- Carries 16 power and radio modules, 4.2 kg in all, in the rear bay of a sealed robot hull. The modules are put on outside, and it is wired once lowered in.
- The bay's mouth is 460 mm wide and 420 mm long; ribs below leave 460 mm.
- Datum: the bay's middle, y to the rear.
- Rests on four posts tapped M6 at x = ±205, y = −180 and 45. Drives lie beneath the rear part.
- Two motor plugs rise through it at (±84, −91), 48 mm across, and two encoder plugs at (±84, −130), 24 mm.
- Each module has two M4 screws along x. Middles by spacing: 102 mm: (±153, −12), (130, −170), (±150, 150), (±145, 85); 82: (−20, −155), (0, −85); 72: (40, 175), (−160, −115), (160, −120); 68: (0, 60), (0, −10); 62: (−20, 140); 52: (−64, 26).
- Module ears are 3 mm thick.
- No air flow.
- 100 a year.

The mouth sets the outline: 450 × 400 mm with 12 mm corners passes with 5 mm at each side and 10 mm at each end.

Aluminium 5052-H32 spreads the servo drivers' heat in still air and weighs 2.2 kg, where steel of the same size would weigh 6.4 kg. At 4.76 mm it takes M4 threads directly, with nearly seven turns, so 32 nuts that nobody could reach in the hull are saved. The thickness also stiffens the rear 155 mm, which overhangs the last posts because the drives are below.

The laser cuts outline, post holes and windows from one flat sheet, and the module holes are then drilled and tapped. Post holes are 7 mm for M6, which forgives welded posts that stand slightly off.

One window a side, 56 × 83 mm, passes both plugs of a motor with 4 mm round them. The tray is lowered over them.

The model, in CadQuery:

```python
"""Rear tray."""

import cadquery as cq

SIDES = (-1, 1)
TRAY_T = 4.76
CLEAR = {3: 3.4, 4: 4.5, 5: 5.5, 6: 6.6, 8: 9, 10: 11, 12: 13.5}
ISOLATOR_X = 40
TRAY = (450, 400)
POST_X = 205
POST_Y = ((-180, 180), (-180, 45))  # from the middle of each bay
RING_X = (224, 276)
REDUCER_ELBOW = 140
UNITS = {
    "Computer": [(0, -100, 100, 190, 130, 50)],
    "Ethernet switch": [(0, -155, -35, 90, 70, 28)],
    "Inertial unit": [(0, 0, -30, 44, 44, 22)],
    "Amplifier": [(0, 150, -35, 80, 55, 28)],
    "Safety barriers": [(0, 0, -120, 200, 50, 32)],
    "Servo driver": [(1, s * 153, -12, 90, 130, 42) for s in SIDES],
    "Main fuse": [(1, -20, -155, 70, 30, 30)],
    "Isolator": [(1, ISOLATOR_X, 175, 60, 44, 72)],
    "Rear barriers": [(1, 130, -170, 90, 40, 22)],
    "Minus bar": [(1, -160, -115, 60, 20, 22)],
    "Branch fuses": [(1, -20, 140, 50, 30, 26)],
    "Contactor": [(1, 0, y, 56, 50, 46) for y in (60, -10)],
    "Safety relay": [(1, 0, -85, 70, 45, 36)],
    "Precharge unit": [(1, 160, -120, 60, 40, 28)],
    "Charge relay": [(1, -64, 26, 40, 30, 26)],
    "Converter 24 V": [(1, 150, 150, 90, 60, 28)],
    "Converter 12 V": [(1, -150, 150, 90, 60, 28)],
    "Radio router": [(1, -145, 85, 90, 50, 25)],
    "Satellite receiver": [(1, 145, 85, 90, 50, 25)],
}
EAR = 12
PLUG_WINDOW = (56, -146, -63)
SERVO_X = RING_X[0] - REDUCER_ELBOW


def unit_screws(bay):
    return [(x + s * (width + EAR) / 2, y) for copies in UNITS.values() for b, x, y, width, _, _ in copies if b == bay for s in SIDES]


def tray(bay):
    return (
        cq.Workplane("XY")
        .rect(*TRAY)
        .extrude(TRAY_T)
        .edges("|Z")
        .fillet(12)
        .faces(">Z")
        .workplane(origin=(0, 0, 0))
        .pushPoints([(s * POST_X, y) for y in POST_Y[bay] for s in SIDES])
        .hole(CLEAR[6] + 0.4)
        .pushPoints(unit_screws(bay))
        .hole(4)
    )


width, y0, y1 = PLUG_WINDOW
windows = (
    cq.Workplane("XY")
    .pushPoints([(s * SERVO_X, (y0 + y1) / 2) for s in SIDES])
    .rect(width, y1 - y0)
    .extrude(TRAY_T)
    .edges("|Z")
    .fillet(10)
)

result = tray(1).cut(windows)
```
